- Where it sits: behind the child's buttocks, on a thin plastic band fixed to the back of a walking exoskeleton.
- What it does: cushions the child when he leans back, and keeps the band's edges off him.
- Band, inside face: 132 mm flat in the middle, then 75° round at R73.5 on each side, then 34 mm straight. It is 56 mm high, and the corners at its ends are rounded to R24.
- Two M4 button heads, 7.6 mm across and 2.2 mm high, stand on the flat, 24 mm either side of the middle.
- The pad is taken off for cleaning between children.
- Dry indoor use, 40 a year.

The band is thin and has hard edges, so the pad has to be larger than it. It overlaps by 4 mm all round: 64 mm high, with 38 mm straight ends.

I use 10 mm foam. It is cut flat as one strip and then shaped over a former to the band's two 75° curves, so it lies on the band without pulling itself off at the ends. Hook-and-loop holds it and lets it come away for cleaning.

Two 10 mm holes clear the screw heads. The heads stand 2.2 mm high, so nearly 8 mm of depth remains between them and the child. The corners are rounded to R28, which leaves no square corner at the hips.

The part in build123d (millimetres):

```python
"""Seat pad. The origin is at mid-height of its end on the child's right: X runs along that straight end toward the flat, Y up, Z toward the child. z = 0 is the band's outside face, so the pad starts at z = 2.5, on the inside face."""

import math
from build123d import *

HIP_HALF = 172
LEFT, RIGHT = 1, -1
CLEAR = {3: 3.4, 4: 4.5, 5: 5.5, 6: 6.6}
THIGH_LOCKS = (160, 180)
CUFF_WASHER = (4.3, 9, 1)
CUFF_SCREWS, LOW_CUFF_SCREWS = [[(x, y) for x in rows for y in (-9, 9)] for rows in ((-18, 18), (-54,))]  # on a thigh under 330 the cuff sits a row lower, and clears the pelvic flap
THIGH_CUFF_X = 133
KEY_HOLE = 7
HEEL_Y, HEEL_R, BALL_Y, BALL_R = 20, 38, -106, 46
PELVIC_T = 8
SHELL_POSTS = [(x, z) for x in (-40, 40) for z in (336, 506)]
WEBBING_T, SHELL_T, CUFF_T, LINER_T, PAD_T, FACING_T, BINDING = 1.5, 2.5, 3, 5, 10, 1.5, 4
STITCH = (1, 0.25)  # width and depth of the groove that a seam draws
CUFF_BACK, CUFF_BAR, CUFF_SLOT = 34, 5, 4  # the strap is sewn round a bar at the cuff's rear edge
THIGH_CUFF, THIGH_CUFF_H, THIGH_STRAP_W = [("run", CUFF_BACK + 14), ("bend", 80, 50), ("run", 58)], (108, 90), 38
SHIN_CUFF, SHIN_CUFF_H, SHIN_STRAP_W = [("run", CUFF_BACK + 14), ("bend", 58, 30), ("run", 38), ("bend", 112, 41), ("run", 24)], (92, 92), 25
BUCKLE_AT = 18
BUCKLE_BASE = 1.5
BUCKLE_SCREWS = [(5, -16), (5, 16)]
LOOP_R = 2
BELT_TAIL = 30
CHEST_TAIL = 24
SIDE_TAIL = 72
SEWN_TAIL = 7
FLAP = [("run", 76), ("bend", 80, 78), ("run", 68)]
FLAP_BACK = 70
FLAP_H = (62, 76)
FLAP_SCREWS, RATCHET_AT, RATCHET_BASE, PELVIC_STRAP_W, PELVIC_TAIL = (24, 70), 24, 6, 20, 66
SEAT_H = 56
SEAT_FLAT = 66
SEAT_SCREW_X = 24
SEAT_WING = [("bend", 75, 76), ("run", 34)]
BELT_W = 50
BELT_PAD_H = 72
BELT_FLAT = 62
BELT_SCREW_X = 22
BELT_CORNER, BELT_DIAGONAL, BELT_TIP_R, BELT_BAR = 74, 44, 40, 22
BELLY_PAD, SIDE_DROP, SIDE_TURN_R, SIDE_BEND_R, SIDE_SLANT, SIDE_SEAM, LOCK_BAR = (92, 78), 30, 18, 12, 14, 20, 6
BACK_PAD, LUMBAR_PAD = (254, 560, 184), (84, 170, 150)  # foot, top, width
SHOULDER_X, SHOULDER_ROOT, SHOULDER_W, SHOULDER_TIP_W, SHOULDER_T, SHOULDER_WEB_W = 56, 350, 66, 42, 8, 25
SHOULDER_RISE, SHOULDER_R, SHOULDER_SPLAY, SHOULDER_LEAN = 59, 55, 32, 12
SHOULDER_CHEST, SHOULDER_FLARE, SHOULDER_TIP = 104, 12, 22
SHOULDER_SCREWS, SHOULDER_DROPS, STRAP_WASHER = (26, 48), (0, 56, 100), (5.3, 15, 1.2)  # the straps' roots have three heights
CHEST_AT, CHEST_W, CHEST_BAR = 14, 20, 15
HEEL_CUP_H = 98
HEEL_CUP_SIDE = 46
HEEL_CUP_T = 5
ANKLE_STRAP_W = 30
ANKLE_STRAP_R = 36
INSTEP = (43, 32, 20)
INSTEP_W = 54


def sin(degrees):
    return math.sin(math.radians(degrees))


def cos(degrees):
    return math.cos(math.radians(degrees))


def pad(x0, x1, y0, y1, radius=0):
    with BuildSketch() as sketch:
        with Locations(((x0 + x1) / 2, (y0 + y1) / 2)):
            RectangleRounded(abs(x1 - x0), abs(y1 - y0), radius) if radius else Rectangle(abs(x1 - x0), abs(y1 - y0))
    return sketch.sketch


def shape(*corners):
    """A polygon through (x, y) or (x, y, corner radius)."""
    area = sum(a[0] * b[1] - b[0] * a[1] for a, b in zip(corners, corners[1:] + corners[:1]))
    with BuildSketch() as sketch:
        Polygon(*[c[:2] for c in corners[:: 1 if area > 0 else -1]], align=None)
        for corner in corners:
            if len(corner) > 2 and corner[2]:
                fillet(sketch.vertices().sort_by_distance(corner[:2])[0], corner[2])
    return sketch.sketch


def symmetric(*corners):
    """A polygon whose other half is mirrored in the X axis."""
    return shape(*corners, *[(c[0], -c[1], *c[2:]) for c in corners[::-1]])


def discs(points, d):
    with BuildSketch() as sketch:
        with Locations(*points):
            Circle(d / 2)
    return sketch.sketch


def boss(sketch, z0, z1, on=Location(), mode=Mode.ADD):
    """Extrudes a sketch between two heights of a frame."""
    return extrude(on * Pos(0, 0, z0) * sketch, z1 - z0, dir=Plane(on).z_dir, mode=mode)


def pocket(sketch, z0, z1, on=Location()):
    return boss(sketch, z0, z1, on, Mode.SUBTRACT)


def frames(path, start=Location()):
    """The frame at the start of each step of a path, and at its end."""
    found = [start]
    for kind, size, *more in path:
        if kind == "run":
            move = Pos(size, 0, 0)
        elif kind == "bend":
            radius = math.copysign(more[0], size)
            move = Pos(0, 0, radius) * Rot(0, -size, 0) * Pos(0, 0, -radius)
        else:
            radius = math.copysign(more[0], size)
            move = Pos(0, radius, 0) * Rot(0, 0, size) * Pos(0, -radius, 0)
        found.append(found[-1] * move)
    return found


def band_steps(path, width, tips=(0, 0), **_):
    """Each step of a band with its width, and the outline of its straight runs."""
    for k, (kind, size, *more) in enumerate(path):
        end = more[0] if kind == "run" and more else width
        corners = (0, width / 2, tips[0] * (k == 0)), (size, end / 2, tips[1] * (k == len(path) - 1))
        yield kind, size, more, width, symmetric(*corners) if kind == "run" else None
        width = end


def band_hole(x, y, d, length=0):
    """A round hole, or with a length a slot across the band."""
    return pad(x - d / 2, x + d / 2, y - length / 2, y + length / 2, d / 4) if length else discs([(x, y)], d)


def band(path, width, thickness, lift=0, tips=(0, 0), holes=(), seams=()):
    """A strap, pad or cuff of even thickness that follows a path, its underside lifted off it. holes: (step, x, y, diameter[, length]); seams across it: (step, x)."""
    places = frames(path)
    with BuildPart() as part:
        for (kind, size, more, wide, outline), on in zip(band_steps(path, width, tips), places):
            section, way = on * Plane.YZ.location * pad(-wide / 2, wide / 2, lift, lift + thickness), math.copysign(1, size)
            if kind == "run":
                boss(outline, lift, lift + thickness, on)
            elif kind == "bend":
                revolve(section, Axis((0, 0, way * more[0]), (0, -way, 0)).located(on), abs(size))
            else:
                revolve(section, Axis((0, way * more[0], 0), (0, 0, way)).located(on), abs(size))
        for step, *hole in holes:
            pocket(band_hole(*hole), lift, lift + thickness, places[step])
        for step, x in seams:
            pocket(pad(x, x + STITCH[0], -width / 2, width / 2), lift, lift + STITCH[1], places[step])
    return part.part


SHOULDER_HOLES = [(s * SHOULDER_X, SHOULDER_ROOT + x) for s in (-1, 1) for x in SHOULDER_SCREWS]
ANCHOR_HOLES = [(x, z - drop) for drop in SHOULDER_DROPS for x, z in SHOULDER_HOLES]


def lengthened(path, first=0, last=0):
    """The same path with longer end runs."""
    path = [list(step) for step in path]
    path[0][1] += first
    path[-1][1] += last
    return [tuple(step) for step in path]


def narrowed(path, width):
    return [*path[:-1], (*path[-1][:2], width)]


def girth(cuff, extra, corners, behind, tail):
    """A strap's path from its buckle on the cuff, round the leg, through the slot at the cuff's rear edge and back onto itself."""
    (far, near), loop = corners, CUFF_T / 2 + 0.1
    used = [("run", cuff[2][1] - BUCKLE_AT), *[(*step[:2], step[2] + BUCKLE_BASE) if step[0] == "bend" else step for step in cuff[3:]]]
    used = lengthened(used, last=BINDING + 1) + [("bend", 180 - sum(s[1] for s in cuff if s[0] == "bend"), extra)]
    x, _, inward = frames(used, frames(cuff)[2] * Pos(BUCKLE_AT, 0, -BUCKLE_BASE))[-1].position
    back = CUFF_BACK - behind
    return used + [("run", x - back - far), ("bend", 90, far), ("run", inward + 0.1 - far - near), ("bend", 90, near), ("run", CUFF_BAR - back - near), ("bend", 180, loop), ("run", tail)]


BANDS = {}
CUFF_HOLES = [(CUFF_BACK + y, x) for x, y in CUFF_SCREWS]
LINER_START = CUFF_BAR + CUFF_SLOT + 1
for name, path, height, strap, loop, keys, buckle_holes in (
    ("thigh", THIGH_CUFF, THIGH_CUFF_H, THIGH_STRAP_W, (28, (56, 48), 83, 21), THIGH_LOCKS, [(2, *p, 3) for p in BUCKLE_SCREWS]),
    ("shin", SHIN_CUFF, SHIN_CUFF_H, SHIN_STRAP_W, (40, (42, 28), 61, 15), (), [(2, BUCKLE_AT - 10, 0, CLEAR[4])]),
):
    key_holes = [(CUFF_BACK, s * (x - THIGH_CUFF_X)) for x in keys for s in (-1, 1)]  # the key reaches the thigh's lock screws through these
    shell_holes = [(0, *p, CLEAR[4]) for p in CUFF_HOLES] + [(0, *p, KEY_HOLE) for p in key_holes] + [(0, CUFF_BAR + CUFF_SLOT / 2, 0, CUFF_SLOT, strap + 2)] + buckle_holes
    liner_holes = [(0, x - LINER_START, y, d) for holes, d in ((CUFF_HOLES, CUFF_WASHER[1] + 1), (key_holes, 9)) for x, y in holes] + [(*hole[:3], 9) for hole in buckle_holes]
    BANDS[f"{name}_cuff"] = dict(path=narrowed(path, height[1]), width=height[0], thickness=CUFF_T, tips=(12, 20), holes=shell_holes)
    BANDS[f"{name}_liner"] = dict(path=narrowed(lengthened(path, -LINER_START, BINDING), height[1] + 2 * BINDING), width=height[0] + 2 * BINDING, thickness=LINER_T, lift=CUFF_T, tips=(14, 24), holes=liner_holes)
    BANDS[f"{name}_strap"] = dict(path=girth(path, *loop), width=strap, thickness=WEBBING_T, lift=-WEBBING_T, seams=[(2, 2), (2, 6)] * (name == "thigh"))
flap_end = frames(FLAP, Pos(-FLAP_BACK, 0, PELVIC_T - HIP_HALF))[-1].position
strap_turn, strap_lead = 90 - FLAP[1][1], FLAP[2][1] - RATCHET_AT + BINDING + 1
strap_gap = -2 * (flap_end.Z + (BINDING + 1) * cos(strap_turn) + 40 * sin(strap_turn))
seat_path = [*SEAT_WING[::-1], ("run", 2 * SEAT_FLAT), *SEAT_WING]
SHOULDER_TUCK = math.degrees(math.atan2(sin(SHOULDER_LEAN), cos(SHOULDER_LEAN) * cos(SHOULDER_FLARE)))  # brings the tip upright
over_shoulder = lambda side: [("run", SHOULDER_RISE), ("bend", 90, SHOULDER_R), ("turn", -side * SHOULDER_SPLAY, SHOULDER_R), ("bend", 90 - SHOULDER_LEAN, SHOULDER_R + 8), ("run", SHOULDER_CHEST)]
shoulder_path = lambda grow, side: [*over_shoulder(side), ("turn", -side * SHOULDER_FLARE, SHOULDER_R), ("run", SHOULDER_T + 2, SHOULDER_W - 8 + grow), ("bend", SHOULDER_TUCK, 30), ("run", SHOULDER_TIP, SHOULDER_TIP_W + grow)]
adjuster = lambda tail: [("bend", -210, LOOP_R), ("run", 6.2), ("bend", 30, 2 * LOOP_R), ("run", tail)]  # round a bar, and back to lie on the strap's outside
webbing_path = lambda side: [*lengthened([step[: 2 if step[0] == "run" else 3] for step in shoulder_path(0, side)], last=-LOCK_BAR), *adjuster(SEWN_TAIL)]
shoulder_root = lambda side: Pos(side * SHOULDER_X, SHOULDER_ROOT, PAD_T + FACING_T) * Rot(0, 0, 90)
shoulder = frames(shoulder_path(0, LEFT), shoulder_root(LEFT))
tip = Plane(shoulder[-1] * Pos(0, 0, WEBBING_T + FACING_T))
belt_yaw = math.degrees(math.asin(-tip.z_dir.X))
belt_corner = frames([("run", BELT_FLAT), ("bend", 90, BELT_CORNER), ("bend", 90 - belt_yaw, BELT_CORNER)])[-1].position
belt_side = [("bend", 90, BELT_CORNER), ("run", (tip.origin - belt_corner).dot(tip.z_dir) / tip.z_dir.Z), ("bend", 90 - belt_yaw, BELT_CORNER), ("run", BELT_DIAGONAL)]
belt_path = [*belt_side[::-1], ("run", 2 * BELT_FLAT), *belt_side]
BELT_FRONT = frames([("run", BELT_FLAT), *belt_side, ("bend", belt_yaw, BELT_TIP_R)])[-1].position
belt_end = [("bend", belt_yaw, BELT_TIP_R), ("run", BELT_FRONT.X - BELT_BAR), *adjuster(BELT_TAIL)]


def side_strap(side):
    """From its loose tail through the ladder lock, down, and back along the belt, where it is sewn on."""
    way_back = [("run", SIDE_DROP), ("turn", -side * (90 - math.degrees(math.acos(-tip.x_dir.Y))), SIDE_TURN_R), ("bend", 90 - belt_yaw + SIDE_SLANT, SIDE_BEND_R)]
    onto_belt = [("bend", -SIDE_SLANT, SIDE_BEND_R), ("run", SIDE_SEAM)]
    start = frames(shoulder_path(0, side), shoulder_root(side))[-1] * Pos(LOCK_BAR, 0)
    gap = abs(frames(way_back + onto_belt, start)[-1].position.X) - BELT_FLAT - BELT_CORNER - WEBBING_T
    return [*adjuster(SIDE_TAIL)[::-1], *way_back, ("run", gap / sin(SIDE_SLANT)), *onto_belt]


web = Plane(shoulder[4] * Pos(CHEST_AT, 0, -WEBBING_T))
chest_bend = math.degrees(math.asin(-web.z_dir.X))
CHEST_END = Plane(web.origin, Vector(1, 0, 0) - web.z_dir * web.z_dir.X, web.z_dir).location
CHEST_SIDE = [("bend", chest_bend, 30), ("run", SHOULDER_W / 2 + SHOULDER_WEB_W / 2)]
chest_corner = CHEST_END * Pos(SHOULDER_WEB_W / 2, 0) * frames(CHEST_SIDE)[-1].inverse()
flank = math.degrees(math.asin((BALL_R - HEEL_R) / (HEEL_Y - BALL_Y)))
arch = lambda half, radius, leg: [("run", leg), ("bend", 90, radius), ("run", 2 * (half - radius)), ("bend", 90, radius), ("run", leg)]
cup_mouth = HEEL_R * cos(flank) + HEEL_CUP_SIDE * sin(flank)
back_holes = lambda foot, key: [(0, z - foot, x, STRAP_WASHER[1] + 0.5) for x, z in ANCHOR_HOLES] + [(0, z - foot, x, key) for x, z in SHELL_POSTS]
anchor_holes = lambda d: [(0, x, 0, d) for x in SHOULDER_SCREWS]
BANDS |= {
    "pelvic_flap": dict(path=narrowed(FLAP, FLAP_H[1]), width=FLAP_H[0], thickness=SHELL_T, tips=(12, 32), holes=[(0, x, 0, CLEAR[4]) for x in FLAP_SCREWS] + [(2, RATCHET_AT - 10, 0, CLEAR[4])]),
    "pelvic_pad": dict(path=narrowed(lengthened(FLAP, BINDING, BINDING), FLAP_H[1] + 2 * BINDING), width=FLAP_H[0] + 2 * BINDING, thickness=PAD_T, lift=SHELL_T, tips=(14, 35), holes=[(0, x + BINDING, 0, 10) for x in FLAP_SCREWS] + [(2, RATCHET_AT - 10, 0, 10)]),
    "pelvic_strap": dict(path=[("run", strap_lead), ("bend", strap_turn, 40), ("run", strap_gap), ("bend", strap_turn, 40), ("run", strap_lead + RATCHET_AT + PELVIC_TAIL)], width=PELVIC_STRAP_W, thickness=2, lift=-RATCHET_BASE - 2, tips=(0, 4)),
    "seat_band": dict(path=seat_path, width=SEAT_H, thickness=SHELL_T, tips=(24, 24), holes=[(2, seat_path[2][1] / 2 + s * SEAT_SCREW_X, 0, CLEAR[4]) for s in (-1, 1)]),
    "seat_pad": dict(path=lengthened(seat_path, BINDING, BINDING), width=SEAT_H + 2 * BINDING, thickness=PAD_T, lift=SHELL_T, tips=(28, 28), holes=[(2, seat_path[2][1] / 2 + s * SEAT_SCREW_X, 0, 10) for s in (-1, 1)]),
    "belly_belt": dict(path=[*belt_end[::-1], *belt_path, *belt_end], width=BELT_W, thickness=WEBBING_T, holes=[(len(belt_end) + 4, BELT_FLAT + s * BELT_SCREW_X, 0, CLEAR[5]) for s in (-1, 1)]),
    "belt_pad": dict(path=belt_path, width=BELT_PAD_H, thickness=PAD_T, lift=WEBBING_T, tips=(24, 24), holes=[(4, BELT_FLAT + s * BELT_SCREW_X, 0, STRAP_WASHER[1] + 2) for s in (-1, 1)]),
    "belly_pad": dict(path=[("run", BELLY_PAD[0])], width=BELLY_PAD[1], thickness=SHOULDER_T, lift=WEBBING_T, tips=(16, 16)),
    "back_pad": dict(path=[("run", BACK_PAD[1] - BACK_PAD[0], BACK_PAD[2] - 8)], width=BACK_PAD[2], thickness=PAD_T, tips=(20, 44), holes=back_holes(BACK_PAD[0], 11)),
    "back_facing": dict(path=[("run", BACK_PAD[1] - BACK_PAD[0] - 2 * BINDING, BACK_PAD[2] - 8 - 2 * BINDING)], width=BACK_PAD[2] - 2 * BINDING, thickness=FACING_T, lift=PAD_T, tips=(16, 40), holes=back_holes(BACK_PAD[0] + BINDING, 6)),
    "lumbar_pad": dict(path=[("run", LUMBAR_PAD[1] - LUMBAR_PAD[0])], width=LUMBAR_PAD[2], thickness=PAD_T, tips=(20, 20)),
    "chest_strap": dict(path=[*adjuster(CHEST_TAIL)[::-1], ("run", chest_corner.position.X - CHEST_BAR), *CHEST_SIDE], width=CHEST_W, thickness=WEBBING_T),
    "heel_cup": dict(path=[("run", HEEL_CUP_SIDE), ("bend", 180 - 2 * flank, HEEL_R), ("run", HEEL_CUP_SIDE)], width=HEEL_CUP_H, thickness=HEEL_CUP_T, lift=-HEEL_CUP_T, tips=(14, 14)),
    "ankle_strap": dict(path=[("run", 26), ("bend", 90 + flank, ANKLE_STRAP_R), ("run", 2 * (cup_mouth + (HEEL_CUP_T - ANKLE_STRAP_R) * cos(flank))), ("bend", 90 + flank, ANKLE_STRAP_R), ("run", 26)], width=ANKLE_STRAP_W, thickness=3, lift=-3, tips=(4, 4)),
    "instep_pad": dict(path=arch(*INSTEP), width=INSTEP_W, thickness=LINER_T, lift=-LINER_T, tips=(12, 12)),
    "instep_strap": dict(path=arch(*INSTEP), width=SHIN_STRAP_W, thickness=WEBBING_T, lift=-LINER_T - WEBBING_T, tips=(3, 3)),
}
for name, side in (("left", LEFT), ("right", RIGHT)):
    BANDS[f"{name}_shoulder_webbing"] = dict(path=webbing_path(side), width=SHOULDER_WEB_W, thickness=WEBBING_T, holes=anchor_holes(CLEAR[5]), seams=[(4, SHOULDER_CHEST - x) for x in (24, 28)])
    BANDS[f"{name}_side_strap"] = dict(path=side_strap(side), width=SHOULDER_WEB_W, thickness=WEBBING_T, tips=(3, 0))
    BANDS[f"{name}_shoulder_pad"] = dict(path=shoulder_path(0, side), width=SHOULDER_W, thickness=SHOULDER_T, lift=WEBBING_T + FACING_T, tips=(10, 8), holes=anchor_holes(STRAP_WASHER[1] + 1))
    BANDS[f"{name}_shoulder_facing"] = dict(path=shoulder_path(-2 * BINDING, side), width=SHOULDER_W - 2 * BINDING, thickness=FACING_T, lift=WEBBING_T, tips=(8, 6), holes=anchor_holes(STRAP_WASHER[1] + 1))

result = band(**BANDS['seat_pad'])
```
